A lab thermal cycler heats and cools its sample block with Peltier modules. This part takes their heat and is the body of the drawer they slide out on. Datum: centre of the module field, on the part's top face; y runs along the drawer.

- Four 20 x 74 mm modules lie on top at x = ±18 and ±45. M3 screws at (±31.5, ±22.5) pull the stack down with 700 N each; their heads and 6 mm spring washers sit underneath.
- Heat, at most: 340 W pumped plus 336 W of module power, in bursts of 23 s.
- A fan below draws air down; the drawer's opening ends 66 mm down.
- Runners: floors 12 mm down, walls 151 mm apart, grooves 6.5 mm high and 165 mm across. End pins touch at y = 66.
- Six 5.5 mm springs at x = ±63, y = 0 and ±22 need seats 7 mm deep.
- M3 screws: frame (±31.5, ±47), from below; circuit card (±32, 60).
- Front plate at y = -75, M4 screws at x = ±69, 6 mm down.
- 400 a year.

The section is the same from front to back, so I extrude it in 6063, saw it to 141 mm and skim the top flat for the modules.

Fourteen fins, 52 mm high, give 14 x 2 x 52 x 141 mm = 0.2 m² of surface and pass 2 mm above the opening's edge. They taper from 3 to 2 mm. At 10.5 mm pitch the gaps are 7.5 mm at the root, and every screw from below falls midway between two fins, so the 6 mm washers fit.

The metal also absorbs the bursts. About 520 cm³ x 2.43 J/cm³K stores 1260 J/K, so 676 W for 23 s warms it by 12 K even before the air takes any.

The base is 12 mm thick. That leaves 5 mm under the spring wells and room for M4 threads in its front edge. Its sides step out into rails 6 mm thick and 164 mm across, with 0.5 mm of play in the grooves. The square rear end meets the runner pins.

CAD program (build123d, mm):

```python
"""Heat sink."""

from build123d import *

def grid(xs, ys):
    return [(x, y) for x in xs for y in ys]


def corners(w, h, at=(0, 0)):
    return grid((at[0] - w / 2, at[0] + w / 2), (at[1] - h / 2, at[1] + h / 2))


def row(count, pitch, middle=0):
    return [middle + (i - (count - 1) / 2) * pitch for i in range(count)]


PITCH = 4.5
SINK_Z, SINK_BASE, FIN_H, FINS, FIN_PITCH, FIN_T, SINK_Y = 137, 12, 52, 14, 10.5, 3, (-75, 66)
LIFTERS = grid((-63, 63), row(3, 22))
LIFTER_WELL = 7
RUNNER_X = 75.5
CARD_Y = 54
THREAD = {3: 0.5, 4: 0.7, 5: 0.8, 6: 1, 8: 1.25, 10: 1.5, 12: 1}
CLEAR = {3: 3.4, 4: 4.5, 5: 5.5, 6: 6.6}
CARD_HOLES = grid(row(2, 64), [6])
STACK_HOLES, RETAINER_HOLES = corners(6 * FIN_PITCH, 10 * PITCH), corners(6 * FIN_PITCH, 94)
FRONT_HOLES = grid(row(2, 138), [SINK_Z - SINK_BASE / 2])
X, Y, Z = Vector(1, 0, 0), Vector(0, 1, 0), Vector(0, 0, 1)
CUT = Mode.SUBTRACT
HANG = (Align.CENTER, Align.CENTER, Align.MAX)
HERE = [(0, 0)]


def shifted(points, by):
    return [(x + by[0], y + by[1]) for x, y in points]


def facing(way, level, points=HERE):
    """Places on the plane at that level of an axis, their z along way; points give the other two coordinates."""
    axis = [abs(v) for v in way].index(1)
    return [Plane((*p[:axis], level, *p[axis:]), x_dir=Y if axis == 0 else X, z_dir=way).location for p in points]


def profile(plane, points, length, r=0, mode=Mode.ADD):
    """A polygon with corner radius r, extruded along the plane's normal."""
    with BuildSketch(plane) as outline:
        Polygon(*points, align=None)
        if r:
            fillet(outline.vertices(), r)
    extrude(outline.sketch, length, dir=plane.z_dir, mode=mode)


def drill(places, d, depth):
    with Locations(*places):
        Cylinder(d / 2, depth, align=HANG, mode=CUT)


def tap(places, d, depth):
    """Blind threads, their core holes three pitches deeper."""
    drill(places, d, depth)
    drill(places, round(d - THREAD[d], 1), depth + 3 * THREAD[d])


def holes(d, points=HERE):
    with Locations(*points):
        Hole(d / 2)


def sink_section():
    """Corners of the extrusion, its top at 0: a base with two rails, and tapered fins."""
    half, rail = RUNNER_X - 0.5, RUNNER_X + 6.5
    fins = [(x + u, -SINK_BASE - v) for x in row(FINS, FIN_PITCH) for u, v in ((-FIN_T / 2, 0), (-1, FIN_H), (1, FIN_H), (FIN_T / 2, 0))]
    edge = [(rail, -SINK_BASE), (rail, 6 - SINK_BASE), (half, 6 - SINK_BASE), (half, 0)]
    return fins + edge + [(-x, z) for x, z in edge[::-1]]


with BuildPart() as p:
    profile(Plane.XZ.offset(-SINK_Y[1]), sink_section(), SINK_Y[1] - SINK_Y[0])
    drill(facing(Z, 0, LIFTERS), 6.2, LIFTER_WELL)
    holes(CLEAR[3], STACK_HOLES + RETAINER_HOLES)
    tap(facing(Z, 0, shifted(CARD_HOLES, (0, CARD_Y))), 3, 8)
    tap(facing(-Y, SINK_Y[0], shifted(FRONT_HOLES, (0, -SINK_Z))), 4, 10)

result = p.part
```
